Behind each of a robot arm's seven joints a bundle of wires up to about 6 mm thick leaves a hollow shaft through the 15 mm hole of a round circuit board, and it must be tied there so that it twists only inside the shaft. Taking the hole's centre on the board's outer face as datum, two M2.5 board screws are free to use at 27 mm radius, 110° apart, and a motor socket between them leaves room only up to 11.5 mm from the centre on that side; the bundle should stay on the axis, held by an ordinary cable tie that cannot slip off, against a pull of 20 N along the wires. That makes 2,800 anchors a year, which sit on live electronics.

At 2,800 a year beside live contacts, a small moulding in PA6-GF30 suits: it insulates, it is stiff, and one tool serves all seven joints.

The anchor is a flat bow, 3 mm thick, on two legs that share the board's screws. Between the legs the bow keeps to radii of 7.5 to 10.5 mm, so it passes inside the motor socket.

A tongue 4 mm wide reaches from the bow over the hole and carries a post, whose near face is 2.6 mm from the axis. A 6 mm bundle tied against it is then centred within half a millimetre. A pull of 20 N, acting 7.8 mm from the tongue's root, gives 156 / 6 = 26 MPa there, well within the material.

The post's head is 7 mm wide over a 4.2 mm neck and keeps the tie on. The underside is flat, so the mould parts there, and the post's near and far faces taper by 3° each to leave it. The tongue is no wider than the neck, so the mould's lower half can reach up beside it and form the underside of the head. Straight flanks on tongue and neck, 6.5 mm high, would drag in the mould, and so would straight edges on bow, legs and head, so all of them have a draft of 1°. What the lower half forms widens upward: the flanks, by 0.11 mm a side from the underside up to the head, and the bow's inner edge, which meets them. The other edges draw in toward the top, and the screw holes open toward it.

CAD program (CadQuery, mm):

```python
"""Cable anchor. A bow on two of the board's screws, with a post beside the axis to which the bus is tied; the post's head keeps the tie on."""

import math
import cadquery as cq

CLEARANCE = {2: 2.4, 2.5: 2.9, 3: 3.4, 4: 4.5, 5: 5.5, 6: 6.6}
SPACER_R = 27
SPACER_ANGLES = (0, 125, 235)
ANCHOR_T, ANCHOR_W, ANCHOR_H, ANCHOR_R, ANCHOR_DRAFT = 3, 4, 8, 2.6, 3
ANCHOR_BOW, ANCHOR_LEG, ANCHOR_POST, ANCHOR_HEAD = (7.5, 10.5), 5.5, 3, (7, 1.5)
EDGE_DRAFT = 1            # of flanks and edges: what the mould's lower half forms widens upward, the rest draws in


def cos(degrees):
    return math.cos(math.radians(degrees))


def sin(degrees):
    return math.sin(math.radians(degrees))


def tan(degrees):
    return math.tan(math.radians(degrees))


def polar(r, degrees, z=0):
    return (r * cos(degrees), r * sin(degrees), z)


def between_flanks(side, across, z0, z1, lean):
    """What fills a side view between two flanks, which are so far apart at z0 and lean out by so many degrees."""
    low, high = across / 2, across / 2 + (z1 - z0) * tan(lean)
    flanks = (
        cq.Workplane("YZ", origin=(-20, 0, 0))
        .polyline([(-low, z0), (low, z0), (high, z1), (-high, z1)]).close()
        .extrude(20)
    )
    return cq.Workplane("XZ").polyline(side).close().extrude(across, both=True).intersect(flanks)


def anchor_post(across, z0, z1, lean):
    """A length of the anchor's post, whose near and far faces thin it toward its top."""
    x, half = -ANCHOR_R - ANCHOR_POST / 2, lambda z: ANCHOR_POST / 2 - (z - ANCHOR_T) * tan(ANCHOR_DRAFT)
    return between_flanks([(x - half(z0), z0), (x + half(z0), z0), (x + half(z1), z1), (x - half(z1), z1)], across, z0, z1, lean)


(inner, outer), tip, legs = ANCHOR_BOW, SPACER_R + ANCHOR_LEG / 2 + 0.5, SPACER_ANGLES[1:]
across, neck = ANCHOR_HEAD[0], ANCHOR_H - ANCHOR_HEAD[1]
rise, screw_r = ANCHOR_T * tan(EDGE_DRAFT), CLEARANCE[2.5] / 2      # rise: what the draft comes to over the bow's thickness

anchor = (
    cq.Workplane("XZ")
    .polyline([(0, 0), (outer, 0), (outer - rise, ANCHOR_T), (0, ANCHOR_T)]).close()
    .revolve(legs[1] - legs[0], (0, 0), (0, 1))
    .rotate((0, 0, 0), (0, 0, 1), legs[0])
)
leg = (
    cq.Workplane("XY")
    .placeSketch(cq.Sketch().rect(tip - inner + 1, ANCHOR_LEG).vertices().fillet(1.5))
    .extrude(ANCHOR_T, taper=EDGE_DRAFT)
    .translate(((inner - 1 + tip) / 2, 0, 0))
)
for a in legs:
    anchor = anchor.union(leg.rotate((0, 0, 0), (0, 0, 1), a))
anchor = anchor.cut(cq.Workplane(obj=cq.Solid.makeCone(inner, inner - rise, ANCHOR_T)))
for a in legs:
    screw = cq.Solid.makeCone(screw_r, screw_r + rise, ANCHOR_T, cq.Vector(*polar(SPACER_R, a)), cq.Vector(0, 0, 1))
    anchor = anchor.cut(cq.Workplane(obj=screw))

# The flanks of tongue and neck run on in one plane
anchor = (
    anchor
    .union(between_flanks([(-inner - 2, 0), (rise - ANCHOR_R, 0), (-ANCHOR_R, ANCHOR_T), (-inner - 2, ANCHOR_T)], ANCHOR_W, 0, ANCHOR_T, EDGE_DRAFT))
    .union(anchor_post(ANCHOR_W + 2 * rise, ANCHOR_T, neck, EDGE_DRAFT))
    .union(anchor_post(across, neck, ANCHOR_H, -EDGE_DRAFT))
)

result = anchor
```
